- Solar-array wing of a turning toy space station. It is posed by hand, and its upper face takes two printed labels.
- Socket: takes a ball 4.4 mm across between jaws 3.9 mm apart. It lies 42.6 mm from the spin axis and 22.8 mm above the floor.
- Everything must stay within 107 mm of the axis as the station turns.
- The socket's friction holds about 2 N mm, so the wing's weight must ask for much less.
- A knock must lever the ball out, at about 0.5 N on the tip beyond the end of its travel, and not break the wing.
- 400,000 a year, in a cheap kit.

A light wing holds its pose, so I start from a thin plate: 1.4 mm thick, 17 mm wide, with its tip 53 mm from the ball. It weighs about 1.2 g, and its weight asks for some 0.35 N mm of the 2 available. The outer corner passes 96.5 mm from the spin axis.

Such a plate would be floppy along its length. A spine 1.4 mm high runs under it from root to tip, with three lower ribs across.

The neck is 2.5 mm thick to clear the jaws. At 0.5 N on the tip it sees 26.5/1.53 = 17 MPa, which ABS withstands, so the ball leaves the socket first.

Two fields, each 21.7 x 14.8 mm and 0.3 mm deep, place the labels and protect their edges. The piece is injection moulded, parted through the ball and the plate, and filled at the root, where the neck enters the plate. The solid ball is the thickest place and must be packed through the 2.5 mm neck: from the tip, the plate of 1.1 to 1.4 mm would freeze first and leave the ball sunken and loose in its jaws. At the root the gate mark is still 2 mm clear of the ball.

The part in build123d (millimetres):

```python
"""Wing. The ball's centre is the origin; x runs toward the tip, and z points up, to the face with the labels."""

import math
from build123d import *

DRAFT = 0.75  # degrees
BALL_D, NECK_D = 4.4, 2.5  # the balls are solid
WING_ROOT, WING_TIP, WING_W, WING_T, WING_BORDER, WING_RECESS, WING_BAR = 4.3, 53, 17, 1.4, 1.1, 0.3, 2
WING_TAB_L, WING_TAB_W, WING_RIB_H, WING_RIBS, RIVET_D = 5.5, 1.1, 1.4, 3, 1


def spot(axis, u, v, at):
    return Vector({"x": (at, u, v), "y": (u, at, v), "z": (u, v, at)}[axis])


def rect(u0, u1, v0, v1, r=0):
    return [(u0, v0, r), (u1, v0, r), (u1, v1, r), (u0, v1, r)]


def flipped(outline, across=1, along=1):
    return [(across * u, along * v, *r) for u, v, *r in outline]


def section(axis, outline, at, inset=0):
    """The wire of an outline of (u, v) or (u, v, corner radius) across an axis, moved inward by inset."""
    points = [Vector(p[0], p[1]) for p in outline]
    hand = math.copysign(1, sum(a.cross(b).Z for a, b in zip(points, points[1:] + points[:1])))
    corners = []
    for k, point in enumerate(points):
        come, go = (point - points[k - 1]).normalized(), (points[(k + 1) % len(points)] - point).normalized()
        left, right = (Vector(-d.Y, d.X) * hand for d in (come, go))
        tip = point + (left + right) * (inset / (1 + left.dot(right)))
        if len(outline[k]) < 3 or not outline[k][2]:
            corners.append([tip])
            continue
        turn = math.atan2(come.cross(go).Z * hand, come.dot(go))
        r = max(outline[k][2] - math.copysign(1, turn) * inset, 0.2)
        run = r * math.tan(abs(turn) / 2)
        corners.append([tip - come * run, tip + (go - come).normalized() * (r / math.cos(turn / 2) - r), tip + go * run])
    corners = [[spot(axis, p.X, p.Y, at) for p in corner] for corner in corners]
    edges = []
    for corner, following in zip(corners, corners[1:] + corners[:1]):
        edges += [Edge.make_three_point_arc(*corner)] if len(corner) == 3 else []
        edges.append(Edge.make_line(corner[-1], following[0]))
    return Wire(edges)


def far_edges(solid, axis, end):
    return [e for e in solid.edges() if all(abs(tuple(e @ t)["xyz".index(axis)] - end) < 1e-4 for t in (0, 0.5, 1))]


def drafted(axis, outline, start, end, draft=DRAFT, inset=0, edge=0):
    """An outline extruded along an axis. It narrows by the draft toward its end, whose edge may be rounded."""
    taper = abs(end - start) * math.tan(math.radians(draft))
    solid = Solid.make_loft([section(axis, outline, start, inset), section(axis, outline, end, inset + taper)], ruled=True)
    return solid.fillet(edge, far_edges(solid, axis, end)) if edge > 0 else solid


def both_ways(axis, outline, middle, reach, draft=DRAFT):
    """The same to both sides of a parting plane."""
    taper = reach * math.tan(math.radians(draft))
    return Solid.make_loft([section(axis, outline, middle + k * reach, abs(k) * taper) for k in (-1, 0, 1)], ruled=True)


def rod(axis, centre, d, start, end, draft=DRAFT, lead_in=0):
    """A round pin, boss or hole along an axis, which narrows toward its end."""
    plane, length = Plane(spot(axis, *centre, start), z_dir=spot(axis, 0, 0, end - start)), abs(end - start)
    solid = Solid.make_cone(d / 2, d / 2 - length * math.tan(math.radians(draft)), length, plane) if draft else Solid.make_cylinder(d / 2, length, plane)
    return solid.chamfer(lead_in, None, far_edges(solid, axis, end)) if lead_in else solid


def cut(*tools):
    add(list(tools), mode=Mode.SUBTRACT)


half, top, middle = WING_W / 2, WING_T / 2, (WING_ROOT + WING_TIP) / 2
edge = [(WING_ROOT, half + WING_TAB_W, 0.8), (WING_ROOT + WING_TAB_L - 1, half + WING_TAB_W), (WING_ROOT + WING_TAB_L, half), (WING_TIP - WING_TAB_L, half), (WING_TIP - WING_TAB_L + 1, half + WING_TAB_W), (WING_TIP, half + WING_TAB_W, 0.8)]
with BuildPart() as wing:
    Sphere(BALL_D / 2, rotation=(90, 0, 0))
    add(rod("x", (0, 0), NECK_D, 0, WING_ROOT + 0.9, 0))
    add(both_ways("z", edge + flipped(edge, 1, -1)[::-1], 0, top, 3))
    for x0, x1 in ((WING_ROOT + WING_BORDER + 0.5, middle - WING_BAR / 2), (middle + WING_BAR / 2, WING_TIP - WING_BORDER - 0.5)):  # fields for the stickers
        cut(drafted("z", rect(x0, x1, WING_BORDER - half, half - WING_BORDER), top, top - WING_RECESS, 10))
    cut(*[rod("z", (x, k * (half + 0.1)), RIVET_D, top, top - WING_RECESS, 10) for x in (WING_ROOT + 1.3, WING_ROOT + 3.6, WING_TIP - 3.6, WING_TIP - 1.3) for k in (1, -1)])
    add(drafted("z", rect(WING_ROOT + 0.3, WING_TIP - 0.5, -0.6, 0.6), 0, -top - WING_RIB_H, 2))  # spine
    for k in range(1, WING_RIBS + 1):
        x = WING_ROOT + k * (WING_TIP - WING_ROOT) / (WING_RIBS + 1)
        add(drafted("z", rect(x - 0.55, x + 0.55, -half - 0.9, half + 0.9), 0, -top - WING_RIB_H / 2, 2))

result = wing.part
```
